The warning arch of a driverless truck needs its level top member, 120 a year. It joins two sloping box tubes, 100 x 40 with 4 mm walls, that lean 31 degrees from upright and whose centre lines meet its own 194 mm each side of the middle. On top it carries a beacon (three M4 screws on a 50 mm circle, lead in the centre, in a bush 9.6 mm across that enters the bar) and, 100 mm to one side, an aerial with an M8 x 1 stud; their leads must be drawn through and down inside the arch, and a screwed strip 90 mm wide later closes the underside.

Using the neighbours' tube, 100 x 40 x 4, makes the outer faces run through and gives the leads one continuous duct. The angle between the members is shared equally, so each end is mitred at 29.5 degrees. The bar is 389 mm long on its centre line and about 411 along the top.

Leads can't be pushed round two mitred corners blind. The underside therefore has a milled window, 50 mm wide and 269 long, for fingers or a hook. It stops 60 mm from each end, measured on the centre line, and keeps the welded corners whole.

Six M4 threads round the window hold the strip. The 4 mm wall gives them more than five turns, so no nuts are needed. On top are three M4 threads round a 10 mm hole for the beacon and one M8 x 1 for the aerial. Sawing, milling and welding S235 needs no tooling.

CAD program (FreeCAD, mm):

```python
"""Top bar."""

import math
import FreeCAD as App
import Part
from FreeCAD import Vector


def sin(degrees):
    return math.sin(math.radians(degrees))


def cos(degrees):
    return math.cos(math.radians(degrees))


def tan(degrees):
    return math.tan(math.radians(degrees))


SIDES = (-1, 1)  # the two sides of the tube's middle
HALF = 485
TOP = 1225
ARCH_W, ARCH_T, ARCH_WALL, ARCH_R = 100, 40, 4, 5
ARCH_KNEE, ARCH_TOP, ARCH_LEAN = 1655, 2120, 31
POST_MITRE, BAR_MITRE = ARCH_LEAN / 2, (90 - ARCH_LEAN) / 2
POST_L = ARCH_KNEE - TOP - ARCH_T / 2 * tan(POST_MITRE)  # lengths along the middle of the tube
POST_Y = HALF - ARCH_T / 2
RAFTER_L = (ARCH_TOP - ARCH_T / 2 - TOP - POST_L) / cos(ARCH_LEAN)
BAR_L = 2 * (POST_Y - RAFTER_L * sin(ARCH_LEAN))
BEACON_PCD = 50
BEACON_WAY = 10
STRIP_SCREWS = 78
BAR_SCREWS = [BAR_L / 2 + k * 150 for k in (-1, 0, 1)]
BAR_WAY = (60, BAR_L - 60)
WAY_W = 50
ANTENNA_Y = -100


def ring(radius, count, start=0):
    return [(radius * cos(start + k * 360 / count), radius * sin(start + k * 360 / count)) for k in range(count)]


def rounded_box(size, corner, axis, radius):
    """A box with its four edges along the axis rounded."""
    box = Part.makeBox(*size, corner)
    edges = [e for e in box.Edges if abs(e.tangentAt(e.FirstParameter).dot(axis)) > 0.9]
    return box.makeFillet(radius, edges)


def arch_tube(length, start, end, screws, way):
    """A mitred box tube along z; -y is the inside of the arch."""
    outer, inner = [
        rounded_box(
            (ARCH_W - 2 * wall, ARCH_T - 2 * wall, length + 2 * ARCH_T),
            Vector(-ARCH_W / 2 + wall, -ARCH_T / 2 + wall, -ARCH_T),
            Vector(0, 0, 1),
            ARCH_R - wall,
        )
        for wall in (0, ARCH_WALL)
    ]
    tube = outer.cut(inner)

    # side view of the tube between its mitres
    profile = Part.makePolygon([
        Vector(-ARCH_W, -ARCH_T, ARCH_T * tan(start)),
        Vector(-ARCH_W, ARCH_T, -ARCH_T * tan(start)),
        Vector(-ARCH_W, ARCH_T, length + ARCH_T * tan(end)),
        Vector(-ARCH_W, -ARCH_T, length - ARCH_T * tan(end)),
        Vector(-ARCH_W, -ARCH_T, ARCH_T * tan(start)),
    ])
    tube = tube.common(Part.Face(profile).extrude(Vector(2 * ARCH_W, 0, 0)))

    y = -ARCH_T / 2 - 1
    depth = ARCH_WALL + 2
    cutters = [rounded_box((WAY_W, depth, way[1] - way[0]), Vector(-WAY_W / 2, y, way[0]), Vector(0, 1, 0), 10)]
    for z in screws:
        for s in SIDES:
            cutters.append(Part.makeCylinder(2, depth, Vector(s * STRIP_SCREWS / 2, y, z), Vector(0, 1, 0)))  # M4
    return tube.cut(cutters)


bar = arch_tube(BAR_L, BAR_MITRE, BAR_MITRE, BAR_SCREWS, BAR_WAY)
holes = []
for x, y, d in ((0, 0, BEACON_WAY), (0, ANTENNA_Y, 8), *[(*at, 4) for at in ring(BEACON_PCD / 2, 3)]):  # M8 x 1 for the antenna, M4 for the beacon
    holes.append(Part.makeCylinder(d / 2, ARCH_WALL + 2, Vector(x, ARCH_T / 2 + 1, BAR_L / 2 + y), Vector(0, -1, 0)))

result = bar.cut(holes)
Part.show(result)
```
